A sample tube, 10.8 mm in diameter, is lowered by hand through the top of an instrument into a block at −16 °C. This part guides it there and keeps the cold away from the housing.

Heights in mm from the top of the block's tower, which is 13 in diameter with a 0.4 chamfer; the part sits on the tower and is held by it. Round the tower, insulation leaves a 20.4 bore. A casing lid with a 21.2 hole has its top at 2.0. A soft ring, 30 outside and 13.5 inside, lies on that lid and must seal on this part too; the housing presses it from above at 7.6. The housing and a deck plate above it have 16 mm openings; the deck's top is at 11.8. Spilt liquid on the deck must not run into the well. The well is swabbed with 70% ethanol. Yearly need: 250.

The part bridges a block at −16 °C and a housing at room temperature, so it has to insulate. Acetal does, turns cleanly from bar and tolerates ethanol. Across 40 K its neck passes about 0.05 W; aluminium would pass some 500 times as much.

A 12.9 mm bore, 3 deep, presses onto the 13 mm tower. The strain of 0.1/13 gives about 22 MPa, which acetal holds, and no screw or glue is needed.

The lower 5.0 mm is 20 in diameter, which puts its shoulder level with the casing lid, so one flat ring seals on both. Above that a 14 mm neck stretches the ring's 13.5 bore and leaves 1 mm all round in the housing's opening. It ends 4 above the deck, as a rim against spills. Water lies about 3 mm deep on a flat deck, so a spill would stand some 2.5 above a rim of only 0.5, and once that rim is wet it would run into the well; at 4, the rim stands about 1 above the spill. The rim of the seated tube is 11 above the deck, so there is room.

The tube runs in an 11.1 bore, 0.15 clear all round, with a lead-in that opens to 12.9 over the top 2.5 mm. Outside, seat and bore are cut in one chucking, so they run true.

The part in FreeCAD (millimetres):

```python
"""Well collar. Rises through the deck, guides a 1.5 ml microtube into the block, and keeps the cold off the housing.

z = 0 is the collar's lower end, 3 mm below the top of the block's tower."""

import FreeCAD as App
import Part
from FreeCAD import Vector

TOP = 182
DECK_T = 2.66
DECK_SEAL_GAP = 0.35
DECK_Z = TOP + DECK_SEAL_GAP
DECK_TOP = DECK_Z + DECK_T
FOOT_H = 11
FOOT_GAP = 1.2
HEAD_Z = DECK_TOP + FOOT_GAP + FOOT_H
TUBE_L = 39
BLOCK_FLOOR = 8
BLOCK_H = 23
TOWER_D = 13
LOWER_T = 3.2
UPPER_T = 3.8
COLLAR_D, COLLAR_GRIP, COLLAR_PROUD, COLLAR_SPIGOT, COLLAR_BORE, COLLAR_LEAD, COLLAR_PRESS = 20, 3, 4, 14, 11.1, (0.9, 2.5), 0.1  # proud of a spill, about 3 deep on the deck
FOAM_H = 30
CASING_WALL = 2
BLOCK_Z = HEAD_Z - TUBE_L - BLOCK_FLOOR
SINK_TOP = BLOCK_Z - LOWER_T - UPPER_T
CASING_TOP = SINK_TOP + FOAM_H + CASING_WALL
COLLAR_Z = BLOCK_Z + BLOCK_H - COLLAR_GRIP
COLLAR_SEAT, COLLAR_H = CASING_TOP - COLLAR_Z, DECK_TOP + COLLAR_PROUD - COLLAR_Z

collar = Part.makeCylinder(COLLAR_D / 2, COLLAR_SEAT)
collar = collar.fuse(Part.makeCylinder(COLLAR_SPIGOT / 2, COLLAR_H)).removeSplitter()
collar = collar.cut(Part.makeCylinder((TOWER_D - COLLAR_PRESS) / 2, COLLAR_GRIP))
collar = collar.cut(Part.makeCylinder(COLLAR_BORE / 2, COLLAR_H))
collar = collar.cut(Part.makeCone(COLLAR_BORE / 2, COLLAR_BORE / 2 + COLLAR_LEAD[0], COLLAR_LEAD[1],
                                  Vector(0, 0, COLLAR_H - COLLAR_LEAD[1])))

result = collar.removeSplitter()
Part.show(result)
```
